Design the first gear of a small servo's reduction train, carried on the motor's shaft. Heights are from the motor's mounting face.

- Shaft: ground steel, 1.000 to 0.994 mm, plain, ending at 2.9 mm with a 0.1 mm chamfer. The motor's pilot is 0.8 mm high.
- Mating wheel: brass, 28 teeth, module 0.3, pressure angle 25°, 8.5 mm over the tips, between heights 1.7 and 2.5 mm, at 5.3 mm centres.
- Ratio 3.5:1.
- Up to 31,000 rpm and 5.1 mN m, reversing.
- The pinion must not slip on the shaft, and there is no room for a screw or key.
- Greased, indoors. 3,000 a year.

A ratio of 3.5 against 28 teeth asks for 8 teeth. They are hobbed at module 0.3 and shifted outward, to 3.2 mm over the tips and 1.95 mm at the root.

A press fit holds on a plain 1 mm shaft, with no adhesive that could creep into the motor's bearing. The bore is sized by a broach to 0.985 +0.005/0, so it is 0.004 to 0.015 mm tight. Pressing flattens the roughness of both surfaces, which takes about 0.002 mm of that with the bore at Ra 0.4 and the shaft at Ra 0.2. Between the lead-in and the shaft's chamfer, 1.35 mm of length grips. At the loosest, about 90 MPa x 4.2 mm² x 0.1 friction x 0.5 mm holds 19 mN m, nearly four times the load. At the tightest, the thin wall under the teeth yields. Phosphor bronze is ductile and stretches without splitting, where a hardened pinion could crack.

The pinion is 1.6 mm long, twice the wheel's face. The extra length gives the press its grip and covers the wheel by 0.4 mm on both sides. A 0.15 mm lead-in at the lower end starts it straight on the shaft.

CAD program (CadQuery, mm):

```python
"""Motor pinion. Z = 0 is its lower end, 1.3 mm above the motor's mounting face."""

import cadquery as cq
from math import acos, cos, degrees, pi, radians, sin, tan


def polar(radius, angle, about=(0, 0)):
    return (about[0] + radius * cos(radians(angle)), about[1] + radius * sin(radians(angle)))


SMALL_LEAD_IN = 0.15
MODULE, COUNT, TIP_D, BACKLASH = 0.3, 8, 3.2, 0.04
PRESSURE_ANGLE, SHIFT = 25, 0.5  # the teeth are shifted out and topped
END_BEVEL = 0.2
THINNING = BACKLASH / 2
ROOT_D = MODULE * (COUNT + 2 * SHIFT - 2.5)

MOTOR_SHAFT_D = 1
MOTOR_PINION_L = 1.6
MOTOR_PINION_TIGHT = 0.015
MOTOR_PINION_BORE_D = MOTOR_SHAFT_D - MOTOR_PINION_TIGHT


def involute(angle):
    return tan(angle) - angle


def tooth_half_angle(radius):
    """Half the angle that an involute tooth spans at this radius; radial under the base circle."""
    alpha, pitch_r = radians(PRESSURE_ANGLE), MODULE * COUNT / 2
    roll = acos(min(1, pitch_r * cos(alpha) / radius))
    thickness = MODULE * (pi / 2 + 2 * SHIFT * tan(alpha)) - THINNING
    return degrees(thickness / (2 * pitch_r) + involute(alpha) - involute(roll))


def tooth_gaps(length):
    """The gaps, with round roots, of a spur gear that has a tooth on +X."""
    root_r, out_r = ROOT_D / 2, TIP_D / 2 + 0.02
    start_r = max(MODULE * COUNT / 2 * cos(radians(PRESSURE_ANGLE)), root_r + MODULE / 3)
    flank = [polar(r, 180 / COUNT - tooth_half_angle(r)) for r in (start_r, (2 * start_r + out_r) / 3, out_r)]
    start, middle, end = flank
    low_start, low_middle, low_end = [(x, -y) for x, y in flank]
    gap = (
        cq.Workplane("XY")
        .moveTo(*low_end)
        .threePointArc(low_middle, low_start)
        .threePointArc((root_r, 0), start)
        .threePointArc(middle, end)
        .lineTo(out_r + MODULE, 0)
        .close()
        .extrude(length)
        .val()
    )
    return cq.Workplane("XY").polarArray(0, 180 / COUNT, 360, COUNT).eachpoint(lambda loc: gap.moved(loc))


def turned(profile):
    """The solid turned about Z from a half section through points (diameter, height)."""
    return (
        cq.Workplane("XZ")
        .polyline([(d / 2, z) for d, z in profile])
        .close()
        .revolve(360, (0, 0, 0), (0, 1, 0))
    )


def motor_pinion_blank():
    tip_d, length = TIP_D, MOTOR_PINION_L
    return [(tip_d - 2 * END_BEVEL, 0), (tip_d, END_BEVEL), (tip_d, length - END_BEVEL), (tip_d - 2 * END_BEVEL, length)]


bore = MOTOR_PINION_BORE_D
gear = turned([(bore, SMALL_LEAD_IN), (bore + 2 * SMALL_LEAD_IN, 0), *motor_pinion_blank(), (bore, MOTOR_PINION_L)])
gear = gear.cut(tooth_gaps(MOTOR_PINION_L))

result = gear
```
